When a scissor-lift couch is at its lowest, its platform must come to rest on two fixed supports, one on each side. Please design that support.

It stands on the pedestal's base plate; call the plate's top z = 0. The platform's flat underside must stop at z = 373. Sideways there is room only between the scissor's pivot caps, which reach x = 230, and the inside of the bellows frame at x = 272.

The platform weighs on the lift with 4.7 kN, patient included. If the drive fails to stop, its screw pulls the platform down with another 11 kN. Assume one support may catch all of it. Twenty pieces a year, dry and greasy surroundings.

A slim column under 4.7 + 11 = about 16 kN can fail by buckling long before it crushes, so that sets the diameter.

I take 25 mm round bar in S235, sawn to 373 mm and welded upright to the base plate. Treated as fixed at the foot and free at the top, it buckles at π² x 205,000 x 19,175 / (4 x 373²) = 70 kN. A 16 mm bar would give way at about 12 kN. Direct stress in the 25 mm bar is only 33 MPa.

Centred at x = 252, it keeps 9.5 mm from the pivot caps and 7.5 from the bellows frame.

The sawn length sets the couch's lowest height, so the bar needs no thread or adjuster, and its plain end meets the platform's flat underside.

CAD program (build123d, mm):

```python
"""Rest post, drawn on its own axis. Heights are from the room's floor: the base plate's top, z = 0 in the brief, is z = 40 here."""

from functools import cache
from build123d import *

COUCH_Z, COUCH_LOW, COUCH_HIGH = 1275, 700, 1600
PLATFORM_Z = 1005
PLATFORM_T = 20
RAIL_SEAT = 3
UNDER_PLATFORM = PLATFORM_Z + RAIL_SEAT - PLATFORM_T
BASE_Z = 40
LIFT_RANGE = (COUCH_LOW - COUCH_Z, COUCH_HIGH - COUCH_Z)


def rod(d, span, plane=Plane.XY, at=(0, 0), mode=Mode.ADD):
    """A cylinder along a plane's normal."""
    add(plane * Pos(*at, span[0]) * Solid.make_cylinder(d / 2, span[1] - span[0]), mode=mode)


@cache
def make_rest_post():  # the platform comes down on it
    with BuildPart() as piece:
        rod(25, (BASE_Z, UNDER_PLATFORM + LIFT_RANGE[0]))
    return piece.part


result = make_rest_post()
```
